A pool cleaner stands on this piece, which also keeps two flexible discs under its foot. Floor is z = 0, x across, y along the travel.

The discs' lower face is at z = 10.5. The foot's plate above them ends at z = 21, and its outline is x ±97, y -19 to 68. Eight openings run through discs and plate: x 83.4 to 90.2 and 48.3 to 55.1 on both sides, 16.4 mm long, centred at y = 19 and 46. Water leaves upward through a passage of 50 x 38 mm at y = 36, and must reach it from all round with debris up to 5 mm thick.

When the owner lifts the head with the pump running, the discs cling to the floor and 100 N goes through this piece. It slides on vinyl liners in chlorinated water. We build 60,000 cleaners a year, with one in each.

It must be soft enough for a liner and stiff enough to hold 100 N, so I choose a hard TPU of 55 Shore D, injection moulded.

A 3 mm deck under the discs stands on a wall round the edge, 4 mm thick in front and at the sides and about 3.5 mm behind. Twelve slots in this wall, five in front, five behind and one at each side, are 6 mm high and let 5 mm debris in.

The eight openings take snap tabs, 4.5 mm thick, with barbs over the plate's upper face. Each tab carries 100/8 = 12.5 N. Its barb overlaps the plate by 1.8 mm over nearly 16 mm, so the pressure is 12.5/28 = 0.45 MPa. Using all eight leaves only 32.5 mm of deck between an inner and an outer tab. Between the inner tabs 97 mm stay free, with the passage in the middle. The discs' pull bends this span down, which tips the inner barbs further over the plate, not off it.

The outer barbs point outward past the pad's edge, where the core reaches them. The inner ones point to the passage, and windows in the deck below them let the core through. No slides are needed.

The model, in build123d:

```python
"""Footpad. Hard polyurethane, 55 Shore D. It carries the cleaner and holds both discs under the foot; water comes in through its slots.
The discs' pull hardly bends it between an inner and an outer tab. Between the inner tabs it sags, which tips their barbs further over the plate."""

import math
from build123d import *

DRAFT = 1
SIDES = (1, -1)
DISC_T = 3
BLUE_DOME = [(220, 200, 70, 3), (193, 160, 62, 5.8), (167, 121, 50, 10.3), (143, 87, 38, 14.9), (125, 64, 32, 16.5)]
GREY_DOME = [(186, 165, 60, 3), (172, 140, 55, 4), (156, 110, 48, 7.3), (138, 82, 38, 11.6), (122, 62, 32, 13.5)]
SOLE_Z, PLATE_T = BLUE_DOME[-1][3] + 1.5, 3
PLATE_Z = SOLE_Z + PLATE_T
FOOT_HALF = 97
FOOT_FRONT = -19
FOOT_CORNER = 8
FOOT_BACK = 68
WINDOW_RIB_Y = 32
THROAT = (50, 38, 36)  # the opening in both discs: width, length, centre y
PAD_HALF, PAD_WALL, PAD_SLOT = 90, 4, (14, 6)
PAD_TOP = GREY_DOME[-1][3] - DISC_T
TAB_Y, TAB_W, TAB_T, TAB_HEAD, TAB_BARB = (19, 46), 16, 4.5, 7.5, 1.8
INNER_TAB_X = 48.5  # four more tabs, whose barbs face the throat


def chain(*runs):
    """A closed outline: each run of points is a line or a spline, and straight lines close the gaps."""
    edges = [Edge.make_line(*run) if len(run) == 2 else Edge.make_spline([Vector(p) for p in run]) for run in runs if len(run) > 1]
    gaps = [(Vector(a[-1]), Vector(b[0])) for a, b in zip(runs, runs[1:] + runs[:1])]
    return Wire(edges + [Edge.make_line(a, b) for a, b in gaps if (a - b).length > 1e-6])


def corners(*points):
    return [[p] for p in points]


def drafted(points, low, high, draft=DRAFT):
    """A wall or rib on a polygon that narrows from z = low to z = high."""
    face = Face(Wire.make_polygon([(x, y, low) for x, y in points]))
    if face.normal_at().Z * (high - low) < 0:
        face = Face(Wire.make_polygon([(x, y, low) for x, y in points[::-1]]))
    return Solid.extrude_taper(face, (0, 0, high - low), draft)


def blade(plane, thick, *runs, draft=0.7):
    """A rib on an outline in an upright plane; it is thick across at the plane's X axis, and thins upward."""
    top = thick / 2 - 80 * math.tan(math.radians(draft))
    wedge = Solid.extrude(Face(Plane.ZY.offset(-200) * chain(*corners((-thick / 2, 0), (thick / 2, 0), (top, 80), (-top, 80)))), Plane.ZY.z_dir * 400)
    return (Solid.extrude(Face(Plane.XY.offset(-thick) * chain(*runs)), (0, 0, 2 * thick)) & wedge).moved(plane.location)


def rectangle(x0, x1, y0, y1):
    return [(x0, y0), (x1, y0), (x1, y1), (x0, y1)]


def foot_plan(grow=0.0, half=FOOT_HALF):
    """The foot's outline: a bowed front, straight sides and back."""
    with BuildSketch() as plan:
        with BuildLine():
            front = ThreePointArc((-half - grow, FOOT_CORNER - grow * 0.6), (0, FOOT_FRONT - grow), (half + grow, FOOT_CORNER - grow * 0.6))
            Polyline(front @ 1, (half + grow, FOOT_BACK + grow * 0.9), (-half - grow, FOOT_BACK + grow * 0.9), front @ 0)
        make_face()
        fillet(plan.vertices(), 3 + abs(grow))
    return plan.sketch


def tabs():
    """For each of the footpad's tabs: x of the face under its barb, y, and the way along x that the barb points."""
    return [(side * x, y, side * way) for x, way in ((PAD_HALF, 1), (INNER_TAB_X, -1)) for side in SIDES for y in TAB_Y]


def barb_windows():
    """Under each inner barb, the footpad's deck is open for the core"""
    return [drafted(rectangle(x, x + way * (TAB_BARB + 0.6), y - TAB_W / 2 - 0.3, y + TAB_W / 2 + 0.3), PAD_TOP + 0.5, PAD_TOP - DISC_T - 0.5, -0.1)
            for x, y, way in tabs() if abs(x) == INNER_TAB_X]


def throat():
    with BuildSketch() as opening:
        with Locations((0, THROAT[2])):
            RectangleRounded(THROAT[0], THROAT[1], 8)
    return opening.sketch


inward = FOOT_HALF - PAD_HALF
with BuildPart() as pad:
    extrude(Pos(0, 0, PAD_TOP) * foot_plan(-inward), -PAD_TOP, taper=DRAFT)
    extrude(foot_plan(-inward - PAD_WALL), PAD_TOP - DISC_T, taper=DRAFT, mode=Mode.SUBTRACT)
    extrude(throat(), PAD_TOP, mode=Mode.SUBTRACT)
    with BuildSketch(Plane.XZ):
        with GridLocations(28, 1, 5, 1):
            Trapezoid(PAD_SLOT[0] + 4, PAD_SLOT[1] * 2, 80)
    extrude(amount=FOOT_BACK, both=True, mode=Mode.SUBTRACT)
    with BuildSketch(Plane.YZ):
        with Locations((WINDOW_RIB_Y, 0)):
            Trapezoid(PAD_SLOT[0] + 4, PAD_SLOT[1] * 2, 80)
    extrude(amount=FOOT_HALF, both=True, mode=Mode.SUBTRACT)
    add(barb_windows(), mode=Mode.SUBTRACT)
    barb, root = 0.2 + TAB_BARB, PAD_TOP - 1
    for x, y, way in tabs():
        add(blade(Plane(origin=(x, y, 0), x_dir=(way, 0, 0), z_dir=(0, -way, 0)), TAB_W + 0.2,
                  *corners((-TAB_T, root), (-0.15, root), (0, PLATE_Z), (barb, PLATE_Z)),
                  [(barb - 0.1, PLATE_Z + 3), (0.1, PLATE_Z + 6), (-2, PLATE_Z + TAB_HEAD)],
                  [(-3, PLATE_Z + TAB_HEAD)], [(0.3 - TAB_T, PLATE_Z + TAB_HEAD - 1.2)]))

result = pad.part
```
